- Outer cover round the front and sides of a cargo robot's electronics bay, between lidar slot and deck.
- Datum: floor under the robot's centre, front −y, z up, mm.
- Below: the lower shell ends at z 219.5. Inside: a plate at z 221 to 225, half width 243, front at y −262.5.
- Above: a cover plate lies at z 307.5.
- Support: M4 standoffs at (±220,−45), tops at z 305.
- Rear cover: meets it at y 128; M3 threads in its tongues at y 116, z 230 and 290, each side.
- Front: a separate camera visor, glued to this cover's edge, above z 265 to 268 at the corners and above z 294 in the middle, back to y −125.
- A camera looks down and forward, 30 degrees off vertical, through (0,−267,256): three 7 mm lenses, 22 apart, behind a 72 × 17 × 1.5 pane.
- Knocks from crates and feet; indoor use.
- 1,000 a year.

A curved cover with a visible face and a camera pocket suits injection moulding at this volume. PC-ABS takes knocks and paint. The wall is about 2.5 mm thick and its sides lean in 1.6 degrees, which is the draft for a mould that opens upward.

The downward camera settles the front. Below a crease at z 263 the face recedes by up to about 13 mm, and a pocket there gives the camera a roof to look through. This scoop can't leave an upward-opening mould, so one outer and one inner slide form it. Its slope under the crease thins the wall to 2 mm or a little less. The lenses get three 12 mm holes, drilled along the camera's axis, with the pane in front.

A ledge at the top rests on the two standoffs and takes their screws. At the rear, four countersunk M3 screws draw the ends onto the other cover's tongues. The front corners are cut away for the visor, but a tab stays in the middle up to z 294.

The part in CadQuery (millimetres):

```python
"""Front band."""

import math
import cadquery as cq

SIDES = (1, -1)  # the robot's left (+x), then its right
WALL = 2.5  # mouldings
SEAM = 0.2
CLEAR = {3: 3.4, 4: 4.5}
BAND_PLAN = (250, (280, 290, 168, 335), (272, 300, 170, 470))
MID_Z = 221
MID_T = 4
MID_TOP = MID_Z + MID_T
STANDOFF_L = 80
STANDOFFS = [(s * x, y) for x, y in ((220, -45), (90, 230)) for s in SIDES]
BAND_Z = 220
BAND_LEAN, BAND_CREASE, BAND_EDGE, BAND_BEVEL, BAND_LEDGE = 1.6, 263, 301, 6, 36
BAND_TOP = MID_TOP + STANDOFF_L + WALL
SCOOP = [(BAND_Z - 6, 11), (238, 12.5), (252, 8), (BAND_CREASE, 0)]  # z, how far the front recedes
BAND_SEAM_Y = 128
SEAM_SCREW_Y = 116
SEAM_SCREW_Z = (230, 290)
SEAM_SINK = 6.72
VISOR_LINE = [(-300, 268.5), (-147, 264.5), (-125, 293), (-124, 330)]  # y, z
VISOR_TAB = [(99, 262), (71, 294), (-71, 294), (-99, 262)]  # x, z
VISOR_R = 10
DOWN_AT = (0, -267, 256)
DOWN_TILT = 30
DOWN_POCKET = (100, 26)
DOWN_HOLE = 12
COVER_T = 2
COVER_TOP = BAND_TOP + COVER_T
CAMERA_LENSES = (-22, 0, 22)
FAR = 400


def tan(degrees):
    return math.tan(math.radians(degrees))


def polar(r, degrees):
    return r * math.cos(math.radians(degrees)), r * math.sin(math.radians(degrees))


def grown(points, by):
    """The corners of an outline that lies further out by a distance."""
    corners, out = [cq.Vector(*p) for p in points], []
    turn = math.copysign(1, sum(a.cross(b).z for a, b in zip(corners, corners[1:] + corners[:1])))
    for k, corner in enumerate(corners):
        a = (corner - corners[k - 1]).normalized()
        b = (corners[(k + 1) % len(corners)] - corner).normalized()
        m, n = (cq.Vector(d.y, -d.x) * turn for d in (a, b))
        moved = corner + (m + n) * (by / (1 + m.dot(n)))
        out.append((moved.x, moved.y))
    return out


def plan_arcs(plan, end, recede=0):
    """Side, corner and end arc of a plan's quarter (end -1 the front, 1 the rear): centre, radius, first and last angle."""
    half, (length, r_end, r_corner, r_side) = plan[0], plan[1 if end < 0 else 2]
    a, b = cq.Vector(0, length - recede - r_end), cq.Vector(half - r_side, 0)
    d, ra, rb = (b - a).Length, r_end - r_corner, r_side - r_corner
    e, along = (b - a).normalized(), (ra * ra - rb * rb + d * d) / (2 * d)
    across = math.sqrt(ra * ra - along * along)
    c = max((a + e * along + cq.Vector(-e.y, e.x) * (s * across) for s in SIDES), key=lambda p: p.x + p.y)
    first, second = (math.degrees(math.atan2((c - o).y, (c - o).x)) for o in (b, a))
    return [
        (cq.Vector(o.x, end * o.y), r, end * u, end * v)
        for o, r, u, v in ((b, r_side, 0, first), (c, r_corner, first, second), (a, r_end, second, 90))
    ]


def plan_wire(plan, inset, z=0, recede=0):
    def over(arc):
        return [cq.Vector(-p.x, p.y, z) for p in arc[::-1]]

    halves = []
    for end in (-1, 1):
        side, corner, nose = (
            [o + cq.Vector(*polar(r - inset, u + (v - u) * f), z) for f in (0, 0.5, 1)]
            for o, r, u, v in plan_arcs(plan, end, recede)
        ) if end < 0 else (
            [o + cq.Vector(*polar(r - inset, u + (v - u) * f), z) for f in (0, 0.5, 1)]
            for o, r, u, v in plan_arcs(plan, end)
        )
        halves.append([side, corner, [nose[0], nose[2], over(nose)[2]], over(corner), over(side)])
    arcs = halves[1] + [arc[::-1] for arc in halves[0][::-1]]
    return cq.Wire.assembleEdges([cq.Edge.makeThreePointArc(*arc) for arc in arcs])


def plan_body(plan, rows):
    """A plan swept through rows of (z, inset)."""
    return cq.Workplane(obj=cq.Solid.makeLoft([plan_wire(plan, inset, z) for z, inset in rows], True))


def band_inset(z, more=0):
    return more + (z - BAND_Z) * tan(BAND_LEAN)


def on_band(z, side, y):
    """The point on the band's leaning wall at a given y towards the rear, and the direction out of it."""
    for o, r, u, v in plan_arcs(BAND_PLAN, 1):
        reach = r - band_inset(z)
        angle = math.degrees(math.asin(max(-1, min(1, (y - o.y) / reach))))
        if u - 1e-6 <= angle <= v + 1e-6:
            at, (nx, ny) = o + cq.Vector(*polar(reach, angle), z), polar(1, angle)
            return cq.Vector(side * at.x, at.y, z), cq.Vector(side * nx, ny, tan(BAND_LEAN)).normalized()


def band_body(less):
    """The band as a solid with its top bevel; it recedes under the crease at the front."""
    edge, top = BAND_EDGE - 0.4 * less, BAND_TOP - less
    upper = plan_body(
        BAND_PLAN,
        [
            (BAND_CREASE, band_inset(BAND_CREASE, less)),
            (edge, band_inset(edge, less)),
            (top, band_inset(top, BAND_BEVEL + 0.45 * less)),
        ],
    )
    scoop = cq.Solid.makeLoft([plan_wire(BAND_PLAN, band_inset(z, less), z, recede) for z, recede in SCOOP])
    return upper.union(cq.Workplane(obj=scoop))


def band_opening():
    return plan_body(BAND_PLAN, [(BAND_EDGE, BAND_LEDGE), (330, BAND_LEDGE)])


def visor_tab(by):
    points = grown(VISOR_TAB, by)
    return cq.Sketch().polygon([*points, points[0]]).vertices(">Y").fillet(VISOR_R + by)


def visor_room():
    """What the visor takes of the band: two cheeks, joined over the band's tab in the middle."""
    line = cq.Sketch().polygon([*VISOR_LINE, (-300, 330), VISOR_LINE[0]]).vertices("<Y").fillet(VISOR_R)
    tab = (
        cq.Workplane("XZ", origin=(0, -110, 0))
        .placeSketch(visor_tab(3), visor_tab(-0.5).moved(cq.Location((0, 0, 200))))
        .loft(ruled=True)
    )
    return cq.Workplane("YZ", origin=(-FAR, 0, 0)).placeSketch(line).extrude(2 * FAR).cut(tab)


def down_slot(by):
    """A slot with a short flat at each end."""
    w, h = DOWN_POCKET
    return cq.Sketch().rect(w + 2 * by, h + 2 * by).vertices().fillet(h / 2 - 0.25 + by)


def down_pocket(more):
    """The pocket in the scoop: the camera looks down through its roof."""
    _, y, z = DOWN_AT
    dy, dz = polar(1, DOWN_TILT)
    vee = [(y - 30 * dy, z + 30 * dz), (y + 10.5 * dy, z - 10.5 * dz), (y - 11, z - 36), (y - 40, z - 36)]
    roof = cq.Workplane("YZ", origin=(-FAR, 0, 0)).polyline(grown(vee, more)).close().extrude(2 * FAR)
    return (
        cq.Workplane("XZ", origin=(0, -245, z - 7.5))
        .placeSketch(down_slot(more - 1), down_slot(more + 1).moved(cq.Location((0, 0, 45))))
        .loft(ruled=True)
        .intersect(roof)
    )


def standoff_holes():
    return cq.Workplane(origin=(0, 0, COVER_TOP - 8)).pushPoints(STANDOFFS).circle(CLEAR[4] / 2).extrude(8.5)


def down_holes():
    dy, dz = polar(1, DOWN_TILT)
    return (
        cq.Workplane(cq.Plane(DOWN_AT, (1, 0, 0), (0, dz, dy)))
        .workplane(offset=-0.5)
        .pushPoints([(x, 0) for x in CAMERA_LENSES])
        .circle(DOWN_HOLE / 2)
        .extrude(4.5)
    )


def seam_hole(at, out):
    """The drill for a countersunk screw through the wall."""
    d = CLEAR[3]
    depth = (SEAM_SINK - d) / 2 + 1.1
    shank = cq.Solid.makeCylinder(d / 2, 4.5, at + out * 0.5, out * -1)
    sink = cq.Solid.makeCone(SEAM_SINK / 2 + 1, SEAM_SINK / 2 + 1 - depth, depth, at + out, out * -1)
    return cq.Workplane(obj=shank).union(cq.Workplane(obj=sink))


def make_front_band():
    room = band_body(WALL).cut(down_pocket(WALL))
    band = (
        band_body(0)
        .cut(room)
        .cut(down_pocket(0))
        .cut(band_opening())
        .cut(visor_room())
        .cut(standoff_holes())
    )
    front = cq.Workplane(origin=(-FAR, -FAR, BAND_Z)).box(
        2 * FAR, FAR + BAND_SEAM_Y - SEAM, 330 - BAND_Z, centered=False
    )
    band = band.intersect(front).cut(down_holes())
    for z in SEAM_SCREW_Z:
        for s in SIDES:
            band = band.cut(seam_hole(*on_band(z, s, SEAM_SCREW_Y)))
    return band


result = make_front_band()
```
